This latch snaps over the lower lip of a 35 mm top-hat rail when a relay is pushed on, and a screwdriver frees it by pulling it down 3 mm with under 40 N. Heights run down from the rail's centre line and depths rearward from the floor of a heat sink groove, 18.6 mm wide with 1.5 mm under lips 16.4 mm apart; the rail lip ends at 17.5 mm, 12 to 13 mm deep, the panel is 19.5 mm deep and the sink ends at 45 mm. The fixed foot has sides 12.0 mm apart, a back that ends at 21 mm and a 2.5 mm cross pin at 23.7 mm, 9.5 mm deep; a 3.9 mm spring, centred 5 mm in front of the groove floor behind a 2.6 mm slit, pushes up at 23.6 mm with 11 to 20 N, and 50,000 are needed a year.

The latch is stamped from 1.2 mm C45 steel in a progressive die and hardened. It is a U 11.6 mm wide, with 0.2 mm of play to each side, and ears 18.2 mm wide keep it under the sink's lips.

On its stop, the nose reaches about 1.2 mm behind the rail lip. Its 15° face lies 0.2 mm too close for the lip, so it wedges the lip tight before the latch meets its stop. A 20° ramp drives the latch down as the relay is pushed on.

A finger 2.2 mm wide passes the slit and stands on the spring. At 20 N it bends at 20 x 5.6 / (2.2 x 1.2² / 6) = 210 MPa, which would leave mild steel little margin. Slots 5.5 mm long round the 2.5 mm pin give the 3 mm travel. The tail goes 6 mm beyond the sink's end, and its eye takes the screwdriver.

The part in CadQuery (millimetres):

```python
"""Rail latch.

Y runs up from the rail's centre line, so the brief's heights are negative here; Z runs rearward from the groove's floor.
"""

from math import radians, tan
import cadquery as cq

CORNER_R = 0.5  # corners of stamped outlines
SINK_H = 90
CLIP_T, CLIP_R, CLIP_W, EAR_W, CLIP_PLAY = 1.2, 1.8, 14.4, 18.2, 0.2
RAIL_EDGE = 17.5
RAIL_T = 1
RAIL_FLOOR = 12
HOOK_TOP = 17.4
NOSE_TIP = -16.1
RAMP_KNEE = -17.4
RAMP_END = -17.9
THROAT = -17.6
WEDGE, RAMP = tan(radians(15)), tan(radians(20))  # the nose wedges the rail's lip onto the fixed foot; the ramp leads the nose on
NOSE_BITE = 0.23  # takes up the play of the latch's greased guide, and keeps it 0.3 off its stop on the rail
NOSE = [(y, RAIL_FLOOR + RAIL_T - NOSE_BITE + (RAIL_EDGE + y) * WEDGE) for y in (THROAT, NOSE_TIP)]
LATCH_W, LATCH_TRAVEL = CLIP_W - 2 * (CLIP_T + CLIP_PLAY), 3
LATCH_ROOT, LATCH_EARS = (-34, -26), [(-42.5, -35.5)]
LATCH_CHEEK = [(LATCH_ROOT[1], 0), (LATCH_ROOT[1], 4), (THROAT, 4), *NOSE, (RAMP_KNEE, NOSE[1][1] + (NOSE_TIP - RAMP_KNEE) / RAMP),
               (RAMP_END, HOOK_TOP), (-25, HOOK_TOP), (LATCH_ROOT[0], 5), (LATCH_ROOT[0], 0)]
TAIL_W, TAIL_END, EYE_Y, EYE = 9, -51, -47.6, (5, 2.6)
FINGER_W, FINGER_Y, FINGER_REACH = 2.2, -23, 6.5
PIN_D = 2.5
PIN_Y = -23.7
PIN_Z = 9.5

BEND_R = CLIP_R + CLIP_T  # outside of a bend


def cheek(outline, travel, width):
    """A side of the latch, with the stop pin's slot."""

    def rounded(edge):
        z = edge.Center().z
        at_lip = RAIL_FLOOR <= round(z, 2) <= RAIL_FLOOR + RAIL_T
        return z > 0.01 and not at_lip

    side = (
        cq.Workplane("YZ")
        .polyline(outline)
        .close()
        .extrude(width, both=True)
        .edges("|X")
        .filter(rounded)
        .fillet(CORNER_R)
    )
    slot = (
        cq.Workplane("YZ")
        .center(PIN_Y + travel / 2, PIN_Z)
        .slot2D(travel + PIN_D, PIN_D + CLIP_PLAY)
        .extrude(width, both=True)
    )
    return side.cut(slot)


def channel(width, side):
    """A strip bent to a U, with both sides cut to an outline."""
    x = width / 2
    return (
        cq.Workplane("XZ")
        .moveTo(-x, HOOK_TOP)
        .lineTo(-x, BEND_R)
        .tangentArcPoint((-x + BEND_R, 0), relative=False)
        .lineTo(x - BEND_R, 0)
        .tangentArcPoint((x, BEND_R), relative=False)
        .lineTo(x, HOOK_TOP)
        .lineTo(x - CLIP_T, HOOK_TOP)
        .lineTo(x - CLIP_T, BEND_R)
        .tangentArcPoint((x - BEND_R, CLIP_T), relative=False)
        .lineTo(-x + BEND_R, CLIP_T)
        .tangentArcPoint((-x + CLIP_T, BEND_R), relative=False)
        .lineTo(-x + CLIP_T, HOOK_TOP)
        .close()
        .extrude(SINK_H / 2, both=True)
        .intersect(side)
    )


def plate(width, low, high):
    """A flat piece of the strip between two heights on the sink."""
    return cq.Workplane("XY").center(0, (low + high) / 2).rect(width, high - low).extrude(CLIP_T)


def clip_back(width, span, ears):
    """The flat of a U between its bends, with ears that run under the sink's lips."""
    back = plate(width - 2 * BEND_R, *span)
    for low, high in ears:
        back = back.union(plate(EAR_W, low, high).edges("|Z").fillet(1))
    return back


def latch_back():
    tail = plate(TAIL_W, TAIL_END, LATCH_EARS[0][1]).edges("|Z").fillet(2.5)
    eye = cq.Workplane("XY").center(0, EYE_Y).slot2D(*EYE).extrude(CLIP_T)  # for a screwdriver
    return clip_back(LATCH_W, (LATCH_EARS[0][0], LATCH_ROOT[1]), LATCH_EARS).union(tail).cut(eye)


# The finger reaches into the sink's port and stands on the spring
finger_front = FINGER_Y + CLIP_T / 2
finger_back = FINGER_Y - CLIP_T / 2
finger = (
    cq.Workplane("YZ")
    .moveTo(LATCH_ROOT[1], 0)
    .lineTo(LATCH_ROOT[1], CLIP_T)
    .lineTo(finger_front - BEND_R, CLIP_T)
    .tangentArcPoint((finger_front, CLIP_T - BEND_R), relative=False)
    .lineTo(finger_front, -FINGER_REACH)
    .lineTo(finger_back, -FINGER_REACH)
    .lineTo(finger_back, -CLIP_R)
    .tangentArcPoint((finger_back - CLIP_R, 0), relative=False)
    .close()
    .extrude(FINGER_W / 2, both=True)
)

latch = (
    latch_back()
    .union(channel(LATCH_W, cheek(LATCH_CHEEK, LATCH_TRAVEL, LATCH_W)))
    .union(finger)
)

result = latch
```
